A monitor's column is an aluminium trough, 144 wide and 16 deep, with a fully round top. We need its front closed, flush and without rattle, in rooms from 5 to 35 °C.

Heights run from the centre of the column's foot, x from its middle to the right as seen from the front, depths back from its front face, in mm.

- The trough is 139 wide inside at the front and 138.5 at 7.8 deep. At the foot its front opening ends at a lip, at height -2.6. The top round has its centre at 353 and a radius of 8.
- Six M3 threaded seats, 4.5 deep, at x ±64.5 and heights 25, 191 and 345.
- A cable tube comes through flush: 52.4 wide, round-ended, from 82 to 183.
- Two steel blades, x 44 to 47 on each side, sweep heights 215 to 337. Behind the front they curve inward, to x 43.4 at 2 deep.
- Sliding parts come within 2.6 of the front face. They stay within x ±59.4 and above height 43.
- A gas spring's eye, 8 across, sits loose on a peg at x 32.5, height 15, its face 7.25 deep. The peg's 3.9 tip stands 0.75 past that face. Keep the eye there.

Only hands load it. Quantity: 40,000 a year.

This is a large, thin, visible part with many openings, so I mould it in ABS and paint it. The wall is 2, which leaves 0.6 to the sliding parts. At the top it curls over to complete the column's round end. It is 137.6 wide at the front, about 0.7 clear of the trough on each side. At the curl's back edge 0.35 a side is left; a cover 0.4 wider would keep only 0.15 there, which paint and moulding scatter can use up. Its lower edge comes down to height -2.1, 0.5 from the trough's lip; if it ended at -0.2, a slit of 2.4 would stay open above the lip.

Bosses reach back to the six seats, and wells in them sink the M3 heads below the surface. ABS grows more than aluminium: 320 x 0.00006 x 30 K = 0.6 between the lowest and highest screws, and moulding shrinkage scatters too. The lowest two holes are therefore round and place the cover, while the other four are slots, 1.2 longer than wide.

The blade slots are 6 wide, centred at x ±45 rather than on the blades, to clear the curve inside. They leave about 3 beyond each end of the sweep. A short tube behind the cover stops 0.2 from the spring's eye and keeps it on its peg.

CAD program (CadQuery, mm):

```python
"""Column cover.

x and y are the brief's x and height; z runs forward from the middle of the column's depth, so the front face is at z = 8.
"""

import cadquery as cq

COLUMN_W = 144
COLUMN_T = 16
COLUMN_L = 353
COLUMN_WALL = 2.5
COLUMN_INSIDE = 69
COLUMN_COVER_T = 2
OPENING_W, OPENING_L, OPENING_Y, OPENING_RISE = 48, 103, 129.5, 6
HEIGHT, LIFT_UP, LIFT_DOWN = 289, 42, 68
STEEL = 2.5
RAIL_Z = 1
RAIL_Y = 191
SCREW_X = 64.5
COVER_SCREWS = [(x, y) for y in (25, RAIL_Y, 345) for x in (-SCREW_X, SCREW_X)]
COVER_BOSS, COVER_WELL, COVER_HOLE, COVER_FLOAT = 8.4, 6.2, 3.6, 0.6
BLADE_H = 12.6
BLADE_SLOT_X, BLADE_SLOT_W = 45, 6
GAS_X = 32.5
EYE_T = 1.5
LOWER_EYE = 15


def level(z):
    return cq.Workplane("XY", origin=(0, 0, z))


def column_profile(inset):
    """The column seen from its side, fully rounded at both ends."""
    thickness = COLUMN_T - 2 * inset
    return cq.Workplane("YZ", origin=(0, COLUMN_L / 2, 0)).slot2D(COLUMN_L + thickness, thickness)


def opening(z, margin):
    """The cable opening at this depth of the column: its lower end rises towards the screen."""
    rise = OPENING_RISE * (z / COLUMN_T + 0.5)
    return (
        level(z)
        .pushPoints([(0, OPENING_Y + rise / 2)])
        .slot2D(OPENING_L - rise + 2 * margin, OPENING_W + 2 * margin, 90)
    )


def cover_screw_seats(z, width):
    """Round at the lowest two screws, which place the cover; slots above take up its shrinkage and heat."""
    return (
        level(z)
        .pushPoints(COVER_SCREWS[:2])
        .circle(width / 2)
        .pushPoints(COVER_SCREWS[2:])
        .slot2D(2 * COVER_FLOAT + width, width, 90)
    )


half, seat = COLUMN_T / 2, RAIL_Z + STEEL
inside = half - COLUMN_COVER_T

cover = column_profile(0).extrude(COLUMN_W, both=True)
cover = cover.cut(column_profile(COLUMN_COVER_T).extrude(COLUMN_W, both=True))
# clear of the trough by 0.35 a side at the curl's back edge, and by 0.5 at the lip
cover = cover.intersect(
    level(0.2)
    .center(0, (COLUMN_L + COLUMN_T) / 2 - 2.2)
    .rect(2 * COLUMN_INSIDE - 0.2, COLUMN_L + COLUMN_T)
    .extrude(COLUMN_T, taper=0.6)
)

# the bosses run on into the middle of the cover's wall
cover = cover.union(
    cover_screw_seats(seat, COVER_BOSS).extrude(inside - seat + COLUMN_COVER_T / 2, taper=-2)
)

# keeps the gas spring's eye on its peg
eye = cq.Vector(GAS_X, LOWER_EYE, EYE_T / 2 + 0.2)
eye_h = inside - EYE_T / 2 - 0.2
cover = cover.union(cq.Workplane(obj=cq.Solid.makeCone(3.6, 3.7, eye_h, pnt=eye)))
cover = cover.cut(cq.Workplane(obj=cq.Solid.makeCone(2.5, 2.4, eye_h, pnt=eye)))

for z, width in ((seat, COVER_HOLE), (seat + COLUMN_COVER_T, COVER_WELL)):
    cover = cover.cut(cover_screw_seats(z, width).extrude(half - z))

cover = cover.cut(opening(inside, COLUMN_WALL).extrude(COLUMN_COVER_T))

blade_y = HEIGHT + (LIFT_UP - LIFT_DOWN) / 2
cover = cover.cut(
    level(inside)
    .pushPoints([(-BLADE_SLOT_X, blade_y), (BLADE_SLOT_X, blade_y)])
    .slot2D(LIFT_UP + LIFT_DOWN + BLADE_H + 2 + BLADE_SLOT_W, BLADE_SLOT_W, 90)
    .extrude(COLUMN_COVER_T)
)

result = cover
```
